Where a pool ladder's rail enters the deck, the top of its anchor shows. Design a cover for it that people can step on barefoot.

Zero is the anchor's flat top, on the rail's axis. The top stands 6 to 7 mm above the deck and reaches up to 46 mm from the axis on one side. A clamping screw in it lies just below zero. The rail is a 43 mm tube, upright for 27 mm above zero; then it bends away with a 150 mm centre-line radius. The cover stays captive round the rail in use. It must slide up by hand, clear of a wrench and punch that stand on the screw, and come down again without tools. When the ladder is lifted out, the cover stays behind on the anchor.

Edging stones start 77 mm from the axis. Splashes are chlorinated. Yearly need: 20,000.

A shallow dish of 0.8 mm 316 sheet does this with no fastening: it lies on the anchor by its own weight. It is 100 mm across, so its flat covers the anchor's 46 mm reach to within a millimetre and its skirt hides the rest, well clear of the stones. The dish is 7 mm high. The skirt reaches 6.2 mm below the anchor's top and closes the gap to the deck to under 1 mm; over a 6 mm step it rests on the deck itself.

The outer edge has a 5 mm radius, kind to bare feet and easy to draw in one stroke. The centre hole is pierced after drawing, so that it stays round.

That hole is 45 mm, 1 mm clear of the rail all round. Lifted straight up, the ring meets the rail's bend some 43 mm up; tilted, it slides on round it, clear of the tools. The ring is trimmed, deburred and polished.

The model, in CadQuery:

```python
"""Cover ring. A shallow dish; the underside of its flat lies on the anchor at z = 0."""

import cadquery as cq

RING_D, RING_H, RING_R, RING_HOLE = 100, 7, 5, 45  # the hole passes the rail's bends
RING_T = 0.8

result = (
    cq.Workplane("XY", origin=(0, 0, RING_T))
    .circle(RING_D / 2)
    .extrude(-RING_H)
    .faces(">Z")
    .edges()
    .fillet(RING_R)
    .faces("<Z")
    .shell(-RING_T)
    .faces(">Z")
    .workplane()
    .hole(RING_HOLE)
)
```
